Coolant at 20 bar has to cross from a machine spindle's 12 mm port into a tool holder, and this pipe carries it. It stands in a 15.3 mm bore on two 12x2 O-rings, one on the bore's floor and one under the face of a nut 6.3 mm above, passes through the nut's 12.4 mm bore, 10 mm long, and ends 40.3 mm above the floor. Its foot is level with the floor, over a recess 13 mm across and 0.3 mm deep that gives it room to tilt. The pipe must tilt by nearly 1° to follow the port, and we need 2,000 a year.

The pipe has to be held and sealed, yet stay free to tilt, so nothing clamps it. A collar 15 mm across and 1.5 mm thick sits between the two O-rings, with 2.4 mm of room for each. The rings have 1.65 mm between pipe and bore for their 2 mm cord, a squeeze of 17.5%, and the pipe rocks on them until it touches the nut's bore.

It is turned from 303 stainless bar, which cuts well and does not rust in coolant. The 8 mm bore leaves a 2 mm wall, where 20 bar makes a hoop stress of only 2 MPa x (6² + 4²) / (6² - 4²) = 5.2 MPa at the bore. The free end tapers to 10.6 mm over its last 2 mm, so that it finds the port and does not cut the seal there. The foot has a 0.3 mm chamfer for the lower O-ring.

The part in CadQuery (millimetres):

```python
"""Coolant pipe."""

import cadquery as cq

HOLLOW_FLOOR = -10
BREAK = 0.3
PIPE_D, PIPE_BORE, PIPE_TOP, PIPE_COLLAR_D, PIPE_COLLAR_T = 12, 8, 14, 15, 1.5
PIPE_LEAD_D = 10.6
PIPE_LEAD_L = 2
NUT_L = 10
GLAND_W = 2.4
NUT_Z = HOLLOW_FLOOR - NUT_L
PIPE_Z = NUT_Z - 2 * GLAND_W - PIPE_COLLAR_T


def turned(*corners):
    """Revolves a half section of corners (diameter, z)."""
    return (
        cq.Workplane("XZ")
        .polyline([(d / 2, z) for d, z in corners])
        .close()
        .revolve(360, (0, 0, 0), (0, 1, 0))
    )


top, collar = PIPE_TOP - PIPE_Z, GLAND_W + PIPE_COLLAR_T
pipe = turned((PIPE_BORE, 0), (PIPE_D - 2 * BREAK, 0), (PIPE_D, BREAK), (PIPE_D, GLAND_W), (PIPE_COLLAR_D, GLAND_W),
              (PIPE_COLLAR_D, collar), (PIPE_D, collar), (PIPE_D, top - PIPE_LEAD_L), (PIPE_LEAD_D, top), (PIPE_BORE, top))

result = pipe
```
